This part closes the output end of a servo motor, carries its front bearing and bolts it to a machine. Heights are from the mounting face, positive toward the machine.

- Machine: 82.5 mm square face, four 5.5 mm holes on a 98.5 mm circle, pilot 73 mm across and 2.5 high.
- Bearing: 35 mm outside, from -14 to -3. A 1 mm wave washer and a 0.5 mm shim lie in front of it.
- Shaft: 15 mm across up to -0.5, then 12.7. A circlip turns with it from -3 to -2, its lugs 10.6 mm from the axis.
- Steel tube: 83 mm outside, end face at -14, with a register 74 mm across and 4.5 deep.
- Two M5 tie bolts, 30.5 mm above and below the axis, heads 9.5 x 3.7 mm; nothing may pass the pilot's face.
- Loads: 646 N radially at the bearing, 6 N m about the shaft.
- Keep it light; dry surroundings.
- 2,000 a year.

The bearing and the tube must share one axis, so I put the bearing seat and a 73.94 mm spigot on the same side and turn both in one chucking. The pilot follows from there.

A gravity die casting in A356 suits 2,000 a year and keeps the part light. The plate is 9 mm thick at the corners, where the screws pull. Inside the spigot only a 3.5 mm web remains, with a 43 mm hub round the bearing and six 3 mm ribs that carry its 646 N outward. Walls have draft, and machined faces have 1 mm of stock.

The seat's floor is at -1.5, which leaves room for washer and shim. A 28 mm recess beyond it leaves 2 mm in front of the circlip. The bolt heads seat at -1.5, so they end at 2.2, under the pilot's 2.5. Pads leave 4.5 mm of metal beneath them.

The model, in build123d:

```python
"""Front flange."""

import functools
from math import cos, radians, sin, tan
from build123d import *

CAST_STOCK, CAST_FILLET, CAST_EDGE = 1, 1.5, 0.8  # die castings: on each machined face, in inside corners, on ribs and bosses
DRAFT_OUT, DRAFT_IN = 1.5, 2.5
LEAD_IN = 0.5
FLANGE_W, FLANGE_T, FLANGE_L = 82.5, 9, 14
FLANGE_CLIP, FLANGE_CLIP_R = 1.8, 2
MOUNT_PCD, MOUNT_D = 98.5, 5.5
PILOT_D, PILOT_H = 73, 2.5
SHAFT_HOLE_D = 18
FLANGE_WEB_S, FLANGE_HUB_D = -1, 43
FLANGE_RIBS, RIB_T, FLANGE_RIB_S = (0, 45, 135, 180, 225, 315), 3, -10
CLIP_ROOM_D = 28
TUBE_D = 83
REGISTER_D = 74
SPIGOT_D, SPIGOT_L, SPIGOT_BORE = REGISTER_D - 0.06, 4, 69.4
TIE_R, TIE_ANGLES = 30.5, (90, 270)
TIE_CLEAR, TIE_SINK_D, TIE_HEAD_S = 5.5, 10, -1.5
TIE_PAD_D, TIE_PAD_S = 13, -6
FRONT_BEARING = (15, 35, 11, 21.4)
WAVE_H = 1
SHIM_T = 0.5
FRONT_BEARING_S = -FLANGE_L
WAVE_S = FRONT_BEARING_S + FRONT_BEARING[2]
SEAT_FLOOR_S = WAVE_S + WAVE_H + SHIM_T


def slope(length, angle):
    return length * tan(radians(angle))


def polar(r, angle):
    return r * cos(radians(angle)), r * sin(radians(angle))


def outline(points, plane=Plane.XY):
    """A polygon; a third number rounds that corner."""
    with BuildSketch() as sketch:
        with BuildLine():
            Polyline([p[:2] for p in points], close=True)
        make_face()
        for x, y, *radius in points:
            if radius:
                fillet(sketch.vertices().sort_by_distance((x, y, 0))[0], radius[0])
    return plane * sketch.sketch


def half_section(points):
    """(radius, height) points, to revolve about Z."""
    return outline(points, Plane.XZ)


def spokes(plane, angles, r0, r1, width):
    """Round-ended strips from r0 to r1 (their ends' centres), for ribs and webbed bosses."""
    with BuildSketch(plane) as sketch:
        for angle in angles:
            with Locations(polar((r0 + r1) / 2, angle)):
                SlotCenterToCenter(r1 - r0, width, rotation=angle)
    return sketch.sketch


def standing(angles, r0, r1, width, top, floor):
    """Drafted ribs or webbed bosses that stand on a casting's floor, with rounded tops."""
    with BuildPart() as ribs:
        extrude(spokes(Plane.XY.offset(top), angles, r0, r1, width), (floor - top) * 1.1, taper=-DRAFT_IN)
        fillet(ribs.edges().filter_by_position(Axis.Z, top - 0.01, top + 0.01), CAST_EDGE)
    return ribs.part


def roots(shape, z0, z1):
    """The sharp edges between two heights, where ribs and bosses meet a casting's walls."""
    def sharp(edge):
        normals = [face.normal_at(edge @ 0.5) for face in shape.faces() if edge in face.edges()]
        return len(normals) == 2 and normals[0].dot(normals[1]) < 0.95

    return [edge for edge in shape.edges() if z0 < (edge @ 0.5).Z < z1 and sharp(edge)]


@functools.cache
def flange_casting():
    """The flange as it leaves the die, which parts at the mounting face."""
    half, stock, r = FLANGE_W / 2 + slope(CAST_STOCK, DRAFT_OUT), CAST_STOCK, CAST_FILLET
    back, mouth, hub, wall = -FLANGE_L - stock, -FLANGE_L - SPIGOT_L - stock, FLANGE_HUB_D / 2, SPIGOT_BORE / 2
    seat, seat_floor = FRONT_BEARING[1] / 2 - stock, SEAT_FLOOR_S - stock
    corners = [(half, half - FLANGE_CLIP), (half - FLANGE_CLIP, half)]
    corners = [(*tuple(Vector(c).rotate(Axis.Z, turn))[:2], FLANGE_CLIP_R) for turn in range(0, 360, 90) for c in corners]
    with BuildPart() as room:
        revolve(half_section([(0, mouth), (wall, mouth), (wall - slope(FLANGE_WEB_S - mouth, DRAFT_IN), FLANGE_WEB_S), (hub + slope(FLANGE_WEB_S - back, DRAFT_IN), FLANGE_WEB_S),
                              (hub, back, 0.8), (seat, back), (seat - slope(seat_floor - back, DRAFT_IN), seat_floor, r), (0, seat_floor)]), Axis.Z)
        add(standing(FLANGE_RIBS, hub - 1, wall + 2, RIB_T, FLANGE_RIB_S, FLANGE_WEB_S), mode=Mode.SUBTRACT)
        add(standing(TIE_ANGLES, hub + 3, TUBE_D / 2, TIE_PAD_D, TIE_PAD_S, FLANGE_WEB_S), mode=Mode.SUBTRACT)
        fillet(roots(room.part, FLANGE_RIB_S - 0.1, FLANGE_WEB_S - 0.1), r + 0.3)
        fillet(roots(room.part, FLANGE_WEB_S - 0.1, FLANGE_WEB_S + 0.1), r)
    with BuildPart() as casting:
        extrude(outline(corners, Plane.XY.offset(stock)), back - stock, taper=DRAFT_OUT)
        revolve(half_section([(TUBE_D / 2 - slope(-back - FLANGE_T, DRAFT_OUT), back), (TUBE_D / 2, -FLANGE_T, r), (FLANGE_W, -FLANGE_T), (FLANGE_W, back)]), Axis.Z, mode=Mode.SUBTRACT)
        for d, face, end in ((PILOT_D, stock, PILOT_H + stock), (SPIGOT_D, back, mouth)):
            foot, root = d / 2 + stock + r + 0.5, d / 2 + stock + slope(abs(end - face), DRAFT_IN)
            revolve(half_section([(0, -FLANGE_T), (foot, -FLANGE_T), (foot, face), (root, face, r), (d / 2 + stock, end), (0, end)]), Axis.Z)
        add(room.part, mode=Mode.SUBTRACT)
    return casting.part


seat, seat_floor, mouth = FRONT_BEARING[1] / 2, SEAT_FLOOR_S, -FLANGE_L - SPIGOT_L
with BuildPart() as flange:
    add(flange_casting())
    # mounting face and pilot
    revolve(half_section([(0, PILOT_H), (PILOT_D / 2 - 0.3, PILOT_H), (PILOT_D / 2, PILOT_H - 0.3), (PILOT_D / 2, 0), (FLANGE_W, 0), (FLANGE_W, PILOT_H + 1), (0, PILOT_H + 1)]), Axis.Z, mode=Mode.SUBTRACT)
    # spigot, hub face, bearing seat and shaft hole
    revolve(half_section([(FLANGE_W, -FLANGE_L), (SPIGOT_D / 2, -FLANGE_L), (SPIGOT_D / 2, mouth + LEAD_IN), (SPIGOT_D / 2 - LEAD_IN, mouth),
                          (FLANGE_HUB_D / 2 + 1, mouth), (FLANGE_HUB_D / 2 + 1, -FLANGE_L), (seat + LEAD_IN, -FLANGE_L), (seat, -FLANGE_L + LEAD_IN),
                          (seat, seat_floor), (CLIP_ROOM_D / 2, seat_floor), (CLIP_ROOM_D / 2, 0), (SHAFT_HOLE_D / 2, 0), (SHAFT_HOLE_D / 2, PILOT_H),
                          (0, PILOT_H), (0, mouth - 1), (FLANGE_W, mouth - 1)]), Axis.Z, mode=Mode.SUBTRACT)
    with PolarLocations(MOUNT_PCD / 2, 4, start_angle=45):
        Hole(MOUNT_D / 2, FLANGE_L)
    with Locations(*[(*polar(TIE_R, angle), PILOT_H) for angle in TIE_ANGLES]):
        CounterBoreHole(TIE_CLEAR / 2, TIE_SINK_D / 2, PILOT_H - TIE_HEAD_S, FLANGE_L)

result = flange.part
```
